- Job: cover a cable window and an earth terminal on the side of a robot's turret.
- Datum: the rear M5 thread in a flat upright face; x forward, z up.
- Second M5 thread at (112, 19). Both are 11 mm deep.
- Window: 68 × 30 mm, centred at (50, 2).
- Earth screw at (96, 1). Its head stands 6.4 mm off the face, and a 2.5 mm² wire loops to it from the window.
- The face ends at the corners (-12, -32), (67, -30), (117, -11), (156, 29.5) and (-12, 29.5).
- Load: knocks and a leaning hand. The cover doesn't move on its face.
- Dry, dusty hall; IP40.
- 800 a year, one per robot.

The cover has to span window and terminal, stay on a five-sided face and survive knocks. A sand casting in A356 gives that outline with 5 mm walls and its screw posts in one piece.

The outline follows the face at least 1.5 mm inside its edges, with 8 mm corners. The cover is 42 mm deep, which leaves 37 inside: far more than the wire and the 6.4 mm screw head need.

Each screw runs through a cast post of Ø15 or more that merges with the nearest wall, so tightening doesn't bend the roof. The heads sit in 6 mm counterbores, 1 mm below the surface. An M5x45 then has 45 − 36 = 9 mm of thread.

The outside and the posts have 1.5° of draft and the inner walls 2°, so the pattern leaves the sand. The rim is cast with 3 mm of stock and milled flat; it closes on the machined face without a gasket.

CAD program (CadQuery, mm):

```python
"""Side cover. It stands on the turret's face at z = 0 and rises along +z; up on the robot is -y. The brief's datum, the rear thread, lies at x = 38, y = -350."""

import cadquery as cq

CLEAR = {3: 3.4, 4: 4.5, 5: 5.5, 6: 6.6, 8: 9, 10: 11, 12: 13.5, 14: 15.5}
DRAFT = 1.5
STOCK = 3
SIDE_COVER = [(28, 320), (105, 322), (154, 341), (190, 378), (28, 378)]
SIDE_COVER_DEEP, SIDE_COVER_SCREWS = 42, [(38, 350), (150, 369)]
CAP_WALL = 5

screws = [(x, -z) for x, z in SIDE_COVER_SCREWS]


def rounded(inset, r):
    """The cover's outline, moved inward, with round corners."""
    return (
        cq.Workplane("XY", origin=(0, 0, -STOCK))
        .polyline([(x, -z) for x, z in SIDE_COVER[::-1]])
        .close()
        .offset2D(-inset - r)
        .offset2D(r)
    )


def side_cover_body():
    bosses = (
        cq.Workplane("XY", origin=(0, 0, -5))
        .pushPoints(screws)
        .circle(15 / 2)
        .extrude(50, taper=-DRAFT)
    )
    room = (
        rounded(CAP_WALL, 8 - CAP_WALL)
        .extrude(SIDE_COVER_DEEP + STOCK - CAP_WALL, taper=2)
        .cut(bosses)
    )
    return (
        rounded(0, 8)
        .extrude(SIDE_COVER_DEEP + STOCK, taper=DRAFT)
        .faces(">Z")
        .edges()
        .fillet(2.5)
        .cut(room)
    )


rim = cq.Workplane("XY", origin=(110, -350, 0)).rect(190, 80).extrude(-7)

result = (
    side_cover_body()
    .cut(rim)
    .faces(">Z")
    .workplane(origin=(0, 0, 0))
    .pushPoints(screws)
    .cboreHole(CLEAR[5], 10, 6)
)
```
